Turning this sleeve by 126° must slide a camera lens's glass cell 3.68 mm along the axis, smoothly and without slipping back under a 100 N push. Taking the sleeve's rear end as z = 0, it turns in an aluminium body with a right-hand 48 x 0.5 mm inside thread that ends at z = 4.5; inside it, the aluminium cell, kept from turning, offers a 44.9 mm outside diameter over 8 mm of length for a mating thread and moves forward as the sleeve does. A focus ring of 52.5 mm bore, with a lip of 50 mm bore at z = 8.1, sits round it and is held by three M2 cone-point screws at z = 6.3, which are slackened to set infinity; 20,000 a year work in greased, dry conditions.

A travel of 3.68 mm in 126° is 10.5 mm a turn. The body thread gives 0.5 mm, so the inner thread has 10 mm lead and the opposite hand, which makes the two add.

A single start of that lead would make less than one turn in the cell's 8 mm and bear on one side. Five starts share the load all round. Slipping back would need friction below 10.5 / (π × 92) = 0.036.

Free-cutting C360 brass runs on aluminium without galling, and the piece is turned from tube with the starts indexed on the lathe. The grooves are 0.7 mm deep and open at both ends, and 1.1 mm of wall remains outside them.

The 52.42 mm collar centres the focus ring and meets its lip. A groove 0.36 mm deep takes the screw points, so their burrs stay below the surface and the ring can still turn when infinity is set.

The model, in FreeCAD:

```python
"""Helicoid."""

from math import ceil, radians, tan
import FreeCAD as App
import Part
from FreeCAD import Vector

PLAY = 0.08
EDGE = 0.3
FINE_RELIEF = 0.9
UNDERCUT = 0.8
BARREL_THREAD = 48
HELIX_D = 45
HELIX_DEPTH = 0.7
HELIX_ROOT = 0.82
HELIX_ANGLE = 30
LEAD = 10
STARTS = 5
SLEEVE_D, SLEEVE_L, COLLAR_D, COLLAR_Z, BITE_W, BITE_DEPTH = 47.2, 11.1, 52.5, (4.9, 8.1), 1.3, 0.4
SET_SCREW_Z = 4.9
HELICOID_Z = 21.9
FOCUS_Z = 23.3


def profile(points):
    """Closed wire through (x, z) points in the XZ plane."""
    return Part.makePolygon([Vector(x, 0, z) for x, z in points + points[:1]])


def helix_grooves(mouth_d, root_d, z0, z1):
    """The helicoid's grooves from z0 to z1; the first one crosses +x at z = 0."""
    over_d = mouth_d + (mouth_d - root_d) / 7
    half = HELIX_ROOT / 2 + abs(over_d - root_d) / 2 * tan(radians(HELIX_ANGLE / 2))
    helix = Part.Wire(Part.makeHelix(LEAD, LEAD, root_d / 2, 0, True).Edges)
    section = profile([
        (root_d / 2, -HELIX_ROOT / 2), (over_d / 2, -half),
        (over_d / 2, half), (root_d / 2, HELIX_ROOT / 2),
    ])
    turn = helix.makePipeShell([section], True, True)
    heights = [z0 - 1 + n * LEAD for n in range(ceil((z1 - z0 + 2) / LEAD))]
    return [
        turn.rotated(Vector(0, 0, 0), Vector(0, 0, 1), 360 * (k / STARTS - z / LEAD)).translated(Vector(0, 0, z))
        for z in heights
        for k in range(STARTS)
    ]


def helicoid_blank():
    bore_r, collar_r, (low, high) = HELIX_D / 2 - HELIX_DEPTH, (COLLAR_D - PLAY) / 2, COLLAR_Z
    thread_r, sleeve_r = BARREL_THREAD / 2, SLEEVE_D / 2
    relief_r, bite_r, bite_z = (BARREL_THREAD - UNDERCUT) / 2, COLLAR_D / 2 - BITE_DEPTH, FOCUS_Z + SET_SCREW_Z - HELICOID_Z
    section = profile([
        (bore_r, EDGE), (bore_r + EDGE, 0),
        (thread_r - EDGE, 0), (thread_r, EDGE),
        (thread_r, low - FINE_RELIEF), (relief_r, low - FINE_RELIEF),
        (relief_r, low), (collar_r, low),
        (collar_r, bite_z - BITE_W / 2), (bite_r, bite_z - BITE_W / 2),
        (bite_r, bite_z + BITE_W / 2), (collar_r, bite_z + BITE_W / 2),
        (collar_r, high - EDGE), (collar_r - EDGE, high),
        (sleeve_r, high),
        (sleeve_r, SLEEVE_L - EDGE), (sleeve_r - EDGE, SLEEVE_L),
        (bore_r + EDGE, SLEEVE_L), (bore_r, SLEEVE_L - EDGE),
    ])
    return Part.Face(section).revolve(Vector(0, 0, 0), Vector(0, 0, 1), 360)


helicoid = helicoid_blank()
for groove in helix_grooves(HELIX_D - 2 * HELIX_DEPTH, HELIX_D, 0, SLEEVE_L):
    helicoid = helicoid.cut(groove)

result = helicoid
Part.show(result)
```
